Inside a robot's outer arm, a pair of supports holds up the plastic cover's top and the connection panel on it. Distances count from the elbow axis, heights from the flange that they and the elbow motor stand on.
- Foot: two M5 screws, 56 mm out and 30 mm apart.
- Top: the cover's ledge rests at height 267. Two M4 screws come down through it, 33 mm out and 20 mm apart, and need threads.
- Between the pair stands a motor, 60 mm square and 115 high.
- The cover leans inward: its inside is at about 71 mm radius near the foot, 51 at the top.
- One of the pair carries a circuit board, 40 by 56, on four M3 standoffs, its middle at height 170.
- Load: 100 N from a conduit, lengthwise along the arm, at height 303. The cover steadies the pair sideways.
- 1,000 a year.

The space is a narrow gap between motor and leaning cover, so a bent strip fits better than a post. I use 1.9 mm DC01, laser cut, bent twice and zinc plated.

The upright stands 43 mm out, about 12 from the motor. The foot turns outward, where the cover is wide and a key reaches the screws. The top flange turns inward, under the ledge. At the top the strip's corners reach 48.7 mm radius, 2 inside the cover.

The strip is 42 wide and stands edge-on to the conduit's pull. Half of 100 N at 303 mm is 15.2 N m; on 1.9 × 42² / 6 = 559 mm³ that is 27 MPa.

The foot alone is too weak for this. Its screws, 30 apart, hold the moment with 505 N, which bends the lifted half of the foot over the 8.75 mm from upright to screw head: 4.4 N m on 21 × 1.9² / 6 = 12.6 mm³ is 350 MPa, and DC01 yields at 280 or less. So a zinc-plated steel bar lies on the foot under the two screw heads, 5 thick, 42 long and reaching from 46 to 62 mm out, with two Ø5.5 holes 10 from the edge that faces the upright. That cuts the lever to 3 mm and the stress to 120 MPa. The bar is a piece of its own and isn't in the model below: I ask the designer of the arm's assembly for one on each stay, with M5 × 25 screws in place of M5 × 20.

Two Ø5.4 holes in the flange take press-in nuts, since no spanner gets under it. M4 press-in nuts want about 7 from their middle to the flange's edge, or the edge bulges, so the flange reaches in to 26 mm from the axis; ending at 27.5 it would leave them 5.5. Both stays have the four standoff holes, so one piece serves either side.

The model, in build123d:

```python
"""Panel stay."""

import math
from typing import NamedTuple
from build123d import *

SHEET = 1.9  # brackets; bent at a radius of one thickness
PITCH = {3: 0.5, 4: 0.7, 5: 0.8, 6: 1, 8: 1.25}
TAP_DRILL = {3: 2.5, 4: 3.3, 5: 4.2, 6: 5}
CLEAR = {3: 3.4, 4: 4.5, 5: 5.5, 6: 6.6, 8: 9}
COVER_WALL = 3


def polar(d, angles, x=0):
    return [(x + d / 2 * math.cos(math.radians(a)), d / 2 * math.sin(math.radians(a))) for a in angles]


def both(points):
    """The points and their twins across y = 0."""
    return [(x, side * y) for x, y in points for side in (1, -1)]


ADAPTER_T = 9
ADAPTER_BOLTS = both(polar(116, (45, 75, 105, 135)))
CLINCH_HOLE = 5.4
STANDOFF_HOLE = {3: 4.2, 4: 7.1}
BOARD_MARGIN = 4
DECK_Z = 21
J2_FACE = DECK_Z + ADAPTER_T
USER_Z = 300  # the connection panel; this, DECK_Z and BRAKE_BOARD_Z count from the arm's underside, 30 below the flange
USER_STAY_SCREWS = [(x, y) for y in (33, -33) for x in (10, -10)]
STAY_Y = 43
STAY_W = 42
STAY_FOOT = 63  # a steel bar, 5 thick, lies on the foot under the screw heads, from 46 to 62
STAY_FLANGE = 26  # leaves the press-in nuts 7 to the edge
BRAKE_BOARD, BRAKE_BOARD_Z = (40, 56), 200


def half_section(points):
    """A sketch to revolve about z, from (radius, height) corners."""
    return Face(Wire.make_polygon([(r, 0, z) for r, z in points]))


def turned(points):
    return Solid.revolve(half_section(points), 360, Axis.Z)


class Holes(NamedTuple):
    """Like holes in one face. kind: drill, ream, bore or tap; sink: a counterbore's diameter and depth, or a countersink's diameter."""
    name: str
    face: Plane
    points: list
    kind: str
    d: float
    depth: float
    through: bool = True
    sink: tuple = ()

    @property
    def places(self):
        return [self.face.location * Pos(*p) for p in self.points]

    @property
    def drill(self):
        return TAP_DRILL[self.d] if self.kind == "tap" else self.d - 0.2 * (self.kind == "ream")

    @property
    def drill_depth(self):
        return self.depth + (0 if self.through else 2.5 * PITCH[self.d] if self.kind == "tap" else 1)


def from_above(name, z, points, *how, **more):
    return Holes(name, Plane.XY.offset(z), points, *how, **more)


def drill(*groups):
    """Cuts the holes in the part that is being built."""
    for h in groups:
        r, depth = h.d / 2, h.depth + 0.01 * h.through
        mouth = [(r, 0.01)] if not h.sink else [(h.sink[0] / 2, 0.01), (h.sink[0] / 2, 0),
                                                (r, r - h.sink[0] / 2)] if len(h.sink) == 1 else [
            (h.sink[0] / 2, 0.01), (h.sink[0] / 2, -h.sink[1]), (r, -h.sink[1])]
        floor = [(0, -depth)] if h.through else [(h.drill / 2, -depth)] * (h.drill < h.d) + [(h.drill / 2, -h.drill_depth),
                (0, -h.drill_depth - 0.3 * h.drill)]
        tool = turned([(0, 0.01), *mouth, (r, -depth), *floor])
        add([tool.moved(place) for place in h.places], mode=Mode.SUBTRACT)


def folded(corners):
    """The section of a bent strip in the xz plane, from the corners of its middle line."""
    with BuildSketch(Plane.XZ) as section:
        with BuildLine():
            FilletPolyline(*corners, radius=1.5 * SHEET)
        trace(line_width=SHEET)
    return section.sketch


def board_holes(size, at=(0, 0)):
    return [(at[0] + i * (size[0] / 2 - BOARD_MARGIN), at[1] + j * (size[1] / 2 - BOARD_MARGIN)) for i in (-1, 1) for j in (-1, 1)]


STAY_H = USER_Z - COVER_WALL - J2_FACE
STAY_LINE = [(STAY_FOOT, SHEET / 2), (STAY_Y, SHEET / 2), (STAY_Y, STAY_H - SHEET / 2), (STAY_FLANGE, STAY_H - SHEET / 2)]
STAY_INSIDE = Plane((STAY_Y - SHEET / 2, 0, 0), x_dir=(0, -1, 0), z_dir=(-1, 0, 0))
STAY_HOLES = [
    from_above("foot", SHEET, both([ADAPTER_BOLTS[2][::-1]]), "drill", CLEAR[5], SHEET),
    Holes("board standoffs", STAY_INSIDE, board_holes(BRAKE_BOARD, (0, BRAKE_BOARD_Z - J2_FACE)), "drill", STANDOFF_HOLE[3], SHEET),
    from_above("clinch nuts", STAY_H, both([USER_STAY_SCREWS[0][::-1]]), "drill", CLINCH_HOLE, SHEET)]
line = STAY_LINE
width = STAY_W
holes = STAY_HOLES

section = folded(line)
with BuildPart() as piece:
    extrude(section, width / 2, both=True)
    drill(*holes)

result = piece.part
```
